Two moulded plastic water tanks stand on a shelf in a mobile cleaning machine, under a flat steel plate. Something must fill the space above them so that they neither lift nor rattle.

The gap between tank roof and plate is 8 mm by drawing, but the tanks' height strays by up to 2 mm either way. Each tank is held at two places, four in the machine, which makes 1,200 pieces a year. The narrowest free area on a roof is about 45 mm wide and 130 mm long. A full tank weighs up to about 27 kg, standing on its own floor.

Water spilt while filling may reach this space. The piece has to stay on the plate when the plate is lifted off.

The gap can be anything from 6 to 10 mm, so a rigid spacer would be loose on one tank and jam on the next. A soft block takes up the difference.

I choose closed-cell EPDM foam, which does not soak up spilt water. At 12 mm thick it is squeezed by a third in the nominal gap, by a sixth at 10 mm and by half at 6 mm. It therefore presses on every tank.

The outline is a 36 × 120 mm rectangle with corners of 5 mm radius, which fits the narrowest place with room for careless sticking. A steel-rule die cuts it from strip, a cheap tool that suits 1,200 pieces. The flat upper face gives 43 cm² for gluing to the plate.

The part in CadQuery (millimetres):

```python
"""Tank pad."""

import cadquery as cq

TANK_PAD = 12
PAD_SIZE = (36, 120, 5)


def make_tank_pad():
    """Squeezed by a third, so that it takes up the 4 mm by which a moulded tank's height strays."""
    width, height, r = PAD_SIZE
    return (
        cq.Workplane("XY")
        .rect(width, height)
        .extrude(TANK_PAD)
        .edges("|Z")
        .fillet(r)
    )


result = make_tank_pad()
```
